A pallet shuttle's two lifting beams rest on rollers, one on each of four swinging levers. This piece hangs under a beam and rides on the roller. Datum: the lever's pivot, measured outward along the shuttle, and the beam's underside.
- Roller: Ø35, in a fork 19 mm wide. Its axis stays 69.6 below the beam and wanders between 46 and 57 outward.
- Beam: two M8 screws from above, at 47 and 75.
- Load: 3.8 kN down. The lever must also pull the beam down if it has frozen up.
- Room: a rod's eye reaches 33 outward; the next wheel's housing begins at 88. With the beam lowered, the floor is 102 below it.
- −25 °C, greased; 1,200 a year.

Contact pressure picks the steel. A 35 mm roller on a 15 mm wide track under 3.8 kN presses with about 730 MPa, and a 355 MPa steel begins to yield beneath the surface near 600. Wear plate of 450 HB has ample reserve.

I cut it by laser from 15 mm plate, which leaves 2 mm to each side of the fork, and finish the slot on the mill. The slot is 35.2 high, so the roller has 0.2 of play. It is open toward the pivot and ends 3 mm beyond the roller's furthest point. An 8 mm jaw below makes the beam captive: if ice holds it, the roller pulls it down.

The piece runs from 37 to 87 outward, between the rod's eye and the next housing, with 1 mm left at the housing. Its foot is 95 below the beam, almost 7 mm clear of the floor. Two M8 threads in the top are 17 deep.

The part in build123d (millimetres):

```python
"""Track. Hangs under the beam, its top at y = 0; X is measured from the lever's pivot. The slot holds the beam captive on the roller."""

from math import acos, atan2, cos, degrees, dist, radians, sin, tan
from build123d import *

HEIGHT = 138
TOP = 3
FACING_T = 2
STRIP_TOP = HEIGHT - FACING_T
WHEEL_D = 100
PAIR_Y = 310
PAIR_PITCH = 118
AXLE_Z = WHEEL_D / 2
INNER_Y = PAIR_Y - PAIR_PITCH / 2
MODULE = 2
CRANK_TEETH = 40
CRANK_Y, CRANK_Z = MODULE * CRANK_TEETH / 2, 62
CRANK_R, ROD_L, PULL_ARM, LIFT_ARM, LEVER_ANGLE = 18, 214, 50, 57, 75
TRACK_ROLLER_D, TRACK_T, TRACK_YS, TRACK_JAW, TRACK_PLAY, TRACK_SCREW_YS = 35, 15, (37, 87), 8, 0.2, (47, 75)
TRACK_END = LIFT_ARM + 3
BEAM = (100, 970, 20)
BEAM_Z = STRIP_TOP - TOP - BEAM[2]
BACK = (0, 1, 0)
PITCH = {3: 0.5, 4: 0.7, 5: 0.8, 6: 1, 8: 1.25, 10: 1.5}
DRILL_POINT = 140


def polar(radius, angle, about=(0, 0)):
    return about[0] + radius * cos(radians(angle)), about[1] + radius * sin(radians(angle))


def bearing_of(point, about):
    return degrees(atan2(point[1] - about[1], point[0] - about[0]))


PIVOT, CRANK = (INNER_Y, AXLE_Z), (CRANK_Y, CRANK_Z)


def pull_angle(reach):
    """Where the lever's pull arm points when its pin is that far from the crank's axis."""
    span = dist(PIVOT, CRANK)
    return bearing_of(CRANK, PIVOT) - degrees(acos((span**2 + PULL_ARM**2 - reach**2) / (2 * span * PULL_ARM)))


PULL_LOW = pull_angle(ROD_L + CRANK_R)
TRACK_PIN = polar(LIFT_ARM, PULL_LOW - LEVER_ANGLE, PIVOT)
TRACK_SLOT_Z = TRACK_PIN[1] - TRACK_PLAY / 2 - BEAM_Z
HANGING = (Align.CENTER, Align.CENTER, Align.MAX)


def outline(corners, plane=Plane.XY):
    """A closed profile. A corner is (u, v), or (u, v, size): a radius, or a chamfer if negative."""
    with BuildSketch(plane) as profile:
        Polygon(*[c[:2] for c in corners], align=None)
        for u, v, *size in corners:
            if size:
                corner = profile.vertices().sort_by_distance((u, v, 0))[0]
                fillet(corner, size[0]) if size[0] > 0 else chamfer(corner, -size[0])
    return profile.sketch


def facing(point, way, x_dir=None):
    return Plane(origin=point, x_dir=x_dir, z_dir=way).location


def drilled_depth(size, depth):
    return depth + 3 * PITCH[size]


def blind_hole(size, depth, core, bottom):
    """At each current place: the tapped or reamed length, the drilled hole beyond it, and the drill's point."""
    Cylinder(size / 2, depth, align=HANGING, mode=Mode.SUBTRACT)
    Cylinder(core / 2, bottom, align=HANGING, mode=Mode.SUBTRACT)
    with Locations((0, 0, -bottom)):
        Cone(0, core / 2, core / 2 / tan(radians(DRILL_POINT / 2)), align=HANGING, mode=Mode.SUBTRACT)


def tapped(size, depth):
    blind_hole(size, depth, size - PITCH[size], drilled_depth(size, depth))


TRACK_THREAD, TRACK_SLOT = 17, TRACK_ROLLER_D + TRACK_PLAY
slot = TRACK_SLOT

foot = TRACK_SLOT_Z - TRACK_SLOT / 2 - TRACK_JAW
with BuildPart() as track:
    extrude(outline([(TRACK_YS[0], 0), (TRACK_YS[0], foot), (TRACK_YS[1], foot, 20), (TRACK_YS[1], 0)]), TRACK_T / 2, both=True)
    with BuildSketch():
        SlotCenterPoint((0, TRACK_SLOT_Z), (TRACK_END, TRACK_SLOT_Z), slot)
    extrude(amount=TRACK_T, both=True, mode=Mode.SUBTRACT)
    with Locations(*[facing((y, 0, 0), BACK) for y in TRACK_SCREW_YS]):
        tapped(8, TRACK_THREAD)

result = track.part
```
